- Keeps a belt pulley against its shaft's shoulder, on the motor and on the saw arbor of a stone machine. One part should serve both.
- Arbor: shaft 45 mm, keyway in the hub up to 26.3 mm from the axis, hub 80 mm across.
- Motor: shaft 38 mm. The hub's end has a recess 64 mm across for this part.
- In both, the hub's seat stands 2 mm beyond the shaft's end. Datum: that seat.
- Held by an M12 bolt with a 7.5 mm head and a 2 mm lock washer. On the arbor a cover lies 21 mm from the datum.
- V-belts pull across the shaft, so the thrust is small.
- Splashes possible. 80 a year.

One disc fits both shafts if it reaches past the arbor's keyway, 26.3 mm from the axis, and is narrower than the motor pulley's 64 mm recess. I choose 60 mm. That bears on the hub outside the keyway and leaves 2 mm all round in the recess.

It is laser-cut from 6 mm S235 with one 13.5 mm hole for the M12 bolt, then zinc-plated. At this quantity a laser blank needs no tool and no turning.

Since the hub stands 2 mm proud, the disc clamps the pulley and never the shaft's end. The bolt must be tightened with care, because a full M12 preload would dish the plate into that gap. The disc bends between the lock washer, at a mean radius of 8.1 mm, and the edge of the arbor pulley's bore, at 22.5 mm. At 235 MPa it gives way at 2π × 235 × 6²/4 × (30 − 6.75) / (22.5 − 8.1) = 21 kN, while a grade 8.8 bolt at full torque pulls about 40 kN. So tighten it to 30 N m and no more: that gives about 30 / (0.2 × 0.012) = 12.5 kN, ample for the small thrust. With lock washer and bolt head the stack is 15.5 mm high, which leaves 5.5 mm to the arbor's cover.

The part in OpenSCAD (millimetres):

```openscad
// End washer.

$fn = 96;

eps = 0.01;
clearance_12 = 13.5;
end_washer = [60, 6];

module drill(d, depth) {
    translate([0, 0, -eps])
        cylinder(d = d, h = depth + 2 * eps);
}

difference() {
    cylinder(d = end_washer[0], h = end_washer[1]);
    drill(clearance_12, end_washer[1]);
}
```
